- Body of a 5/2 air valve, bolted to the front of a pneumatic actuator.
- Datum: the middle of the level spool axis; x to the right, z up.
- Spool: 12 mm, sliding 3 mm either way. Its O-rings are 2 mm wide, at x = ±12 and ±35.5 mm when centred. Moved right, it joins inlet and right outlet; moved left, inlet and left outlet. The other outlet exhausts.
- Actuator face, behind: ports at x = ±12, z = 0; M5 threads at x = ±12, z = ±16 mm. The one at top right holds a coding screw, 3 mm proud.
- Below: G1/4 inlet and two G1/4 silencers.
- Right end: pilot housing, needing supply air at z = 17 mm. Left end: spring cover. Each has two M3 screws, 9 mm off centre and 18 mm up or down, on a diagonal: the upper one in front, the lower one behind.
- Room: 46 mm forward of the actuator.
- Air up to 8 bar; 3,000 a year.

Straight drillings that cross at right angles make up this part, so it is machined from 6061 bar, 28 × 48 mm.

At 82 mm long, the outer O-rings stay in plain bore at both ends of the stroke. Half the height, 24 mm, holds a port drilled 14.7 mm deep, a 2.6 mm web and the 6.7 mm radius of the air chamber.

The spool bore is reamed to 12 mm. Where each port enters, a 13.4 mm chamber is turned with 30° ramps, so the O-rings never rub over a hole's edge. The outlet chambers are only 3.8 mm wide. Three 2.5 mm holes fit inside one; a single hole of the same area would be 4.3 mm and break out.

A riser from the inlet meets a passage at z = 17 mm that leads to the pilot housing. A through screw at top right would cut it, so two M5 screws hold the block on the other diagonal. A blind hole takes the coding screw.

CAD program (build123d, mm):

```python
"""Spool block."""

from collections import namedtuple
from math import radians, tan
from build123d import *

RIGHT = (1, 0, 0)
LEFT = (-1, 0, 0)
BACK = (0, 1, 0)
FRONT = (0, -1, 0)
UP = (0, 0, 1)
SIDES = (1, -1)
STANDING = (Align.CENTER, Align.CENTER, Align.MIN)
COARSE = {2.5: 0.45, 3: 0.5, 4: 0.7, 5: 0.8, 6: 1, 8: 1.25}
G14 = 13.157
G14_PITCH = 1.337
G14_DEPTH = 12.5
LEAD_IN = 0.7
RAMP = 30
NAMUR_W = 24
NAMUR_H = 32
BLOCK_L = 82
BLOCK_W = 28
BLOCK_H = 48
EXHAUST_X = 27.5
SPOOL_D = 12
CHAMBER_D, CHAMBERS = 13.4, ((EXHAUST_X, 7), (NAMUR_W / 2, 3.8), (0, 7), (-NAMUR_W / 2, 3.8), (-EXHAUST_X, 7))  # middle and width
PASSAGE_Z = 17
END_SCREWS = ((9, -18), (-9, 18))
Holes = namedtuple("Holes", "name places way d depth kind thread", defaults=("drill", None))


def tapped(name, places, way, d, length, pitch=None):
    pitch = pitch or COARSE[d]
    return Holes(name, places, way, round(d - pitch + 0.01, 1), round(length + 1.6 * pitch + 0.05, 1), "tap", (d, pitch, length))


def mirrored(half):
    """A turned outline from its upper half."""
    return [(r, -place, *blend) for r, place, *blend in reversed(half)] + half


NAMUR_SCREWS = [(-s * NAMUR_W / 2, s * NAMUR_H / 2) for s in SIDES]
CODING = (NAMUR_W / 2, BLOCK_W / 2, NAMUR_H / 2)  # a set screw in the air face keeps the block from going on the wrong way round
PORTS = [(x, 0, -BLOCK_H / 2) for x in (0, EXHAUST_X, -EXHAUST_X)]
BLOCK_HOLES = [
    tapped("inlet and exhausts", PORTS, UP, G14, G14_DEPTH, G14_PITCH),
    Holes("port throats", PORTS, UP, 5, BLOCK_H / 2 - 3),
    Holes("pilot riser", PORTS[:1], UP, 3.8, BLOCK_H / 2 + PASSAGE_Z),
    Holes("port seals", [(s * NAMUR_W / 2, BLOCK_W / 2, 0) for s in SIDES], FRONT, 20, 1.5, "flat"),
    Holes("outlets", [(s * NAMUR_W / 2, BLOCK_W / 2, z) for s in SIDES for z in (-3.5, 0, 3.5)], FRONT, 2.5, 11),
    Holes("coding hole", [CODING], FRONT, 5.5, 4),
    Holes("NAMUR screws", [(x, -BLOCK_W / 2, z) for x, z in NAMUR_SCREWS], BACK, 5.5, BLOCK_W + 0.5),
    Holes("screw heads", [(x, -BLOCK_W / 2, z) for x, z in NAMUR_SCREWS], BACK, 10, 5.5, "flat"),
    Holes("pilot passage", [(BLOCK_L / 2, 0, PASSAGE_Z)], LEFT, 4, BLOCK_L / 2 + 2.5),
    Holes("spool bore", [(BLOCK_L / 2, 0, 0)], LEFT, SPOOL_D, BLOCK_L + 0.5, "ream"),
    *[tapped("end screws", [(s * BLOCK_L / 2, y, z) for y, z in END_SCREWS], (-s, 0, 0), 3, 7.5) for s in SIDES],
]
CHAMBER_RAMP = (CHAMBER_D - SPOOL_D) / 2 / tan(radians(RAMP))
CHAMBER_PROFILES = [[(r, x + u) for r, u in mirrored([(CHAMBER_D / 2, w / 2 - CHAMBER_RAMP), (SPOOL_D / 2, w / 2)])] for x, w in CHAMBERS]


def at(point, way=UP):
    return Plane(point, z_dir=way).location


def outline(*corners):
    """A face through the corners (u, v) or (u, v, radius)."""
    with BuildSketch() as face:
        Polygon(*[c[:2] for c in corners], align=None)
        for u, v, r in (c for c in corners if len(c) == 3):
            fillet(face.vertices().sort_by_distance((u, v, 0))[0], r)
    return face.sketch


def revolved(axis, *corners, arc=360):
    """The outline (radius, place along the axis) turned about "X", "Y" or "Z"."""
    with BuildPart() as solid:
        with BuildSketch({"X": Plane.YX, "Y": Plane.XY, "Z": Plane.XZ}[axis]):
            add(outline(*corners))
        revolve(axis=getattr(Axis, axis), revolution_arc=arc)
    return solid.part


def turned(axis, profile):
    return revolved(axis, (0, profile[0][1]), *profile, (0, profile[-1][1]))


def drill(table):
    for holes in table:
        with Locations(*[at(place, holes.way) for place in holes.places]):
            Cylinder(holes.d / 2, holes.depth, align=STANDING, mode=Mode.SUBTRACT)
            if holes.thread:
                Cylinder(holes.thread[0] / 2, holes.thread[2], align=STANDING, mode=Mode.SUBTRACT)


def lead_in(d, *mouths):
    with Locations(*mouths):
        Cone(d / 2 + LEAD_IN, d / 2 - LEAD_IN, 2 * LEAD_IN, align=STANDING, mode=Mode.SUBTRACT)


with BuildPart() as block:
    with BuildSketch(Plane.YZ):
        RectangleRounded(BLOCK_W, BLOCK_H, 1)
    extrude(amount=BLOCK_L / 2, both=True)
    drill(BLOCK_HOLES)
    for profile in CHAMBER_PROFILES:  # the ports open below the bore, and the O-rings meet only ramps
        add(turned("X", profile), mode=Mode.SUBTRACT)
    lead_in(SPOOL_D, at((BLOCK_L / 2, 0, 0), LEFT), at((-BLOCK_L / 2, 0, 0), RIGHT))

result = block.part
```
